Between the two aluminium end shields of a 24 V barrier motor goes a body that holds the field magnets and closes their magnetic circuit. The shields' seats are 114.5 mm apart, and each has a spigot 103.94 mm in diameter that enters by 4 mm. Four glued ferrite arcs, 103.9 mm across their backs and 48 mm long, must stand with their lower ends 40.5 mm above the lower seat. Outside, four 4.5 mm tie rods on a 118 mm circle clamp the shields together over the body. The cabinet around it is damp, from −20 to +55 °C, and 3,000 motors are built a year.

The magnets need steel behind them, and the shape is a plain ring, so it is drawn S235 tube, sawn and faced to 114.5 mm. An outside diameter of 110 mm stays 1.75 mm clear of the tie rods.

The stock has a 3.5 mm wall and so a 103 mm bore. Boring it to 104 mm from the top gives the upper spigot's fit and the magnets' seat in one cut, on one axis. The cut stops 40.5 mm above the lower end, and the 0.5 mm step left there sets the magnets' height while the adhesive cures. The lower end is bored to the same 104 mm, but only 5 mm deep, for the other spigot.

Behind the magnets 3 mm of steel remains. The motor's torque, which depends on that field, has to be tested. The bores have 0.5 mm lead-ins, the outer edges are broken by 0.4 mm, and the outside is painted against rust.

The part in CadQuery (millimetres):

```python
"""Motor tube. Z runs up its axis from a zero 15 mm above its upper end; the lower shield's seat is at z = -129.5."""

import cadquery as cq

LEAD_IN = 0.5  # the chamfer at the mouth of a seat
TUBE_TOP = -15
TUBE_BOTTOM = -129.5
TUBE_D, TUBE_EDGE = 110, 0.4
TUBE_WALL = 3.5
TUBE_BORE = 104
REGISTER = 4
MAGNET_BOTTOM = -89

out, raw, bore, foot = TUBE_D / 2, TUBE_D / 2 - TUBE_WALL, TUBE_BORE / 2, TUBE_BOTTOM + REGISTER + 1
tube = (  # bored for the spigots, and down to a step on which the magnets stand
    cq.Workplane("XZ")
    .polyline([
        (out, TUBE_BOTTOM), (out, TUBE_TOP), (bore + LEAD_IN, TUBE_TOP), (bore, TUBE_TOP - LEAD_IN), (bore, MAGNET_BOTTOM), (raw, MAGNET_BOTTOM),
        (raw, foot), (bore, foot), (bore, TUBE_BOTTOM + LEAD_IN), (bore + LEAD_IN, TUBE_BOTTOM),
    ])
    .close()
    .revolve(360, (0, 0, 0), (0, 1, 0))
    .edges(cq.selectors.RadiusNthSelector(-1))
    .chamfer(TUBE_EDGE)  # both outer edges are broken
)

result = tube
```
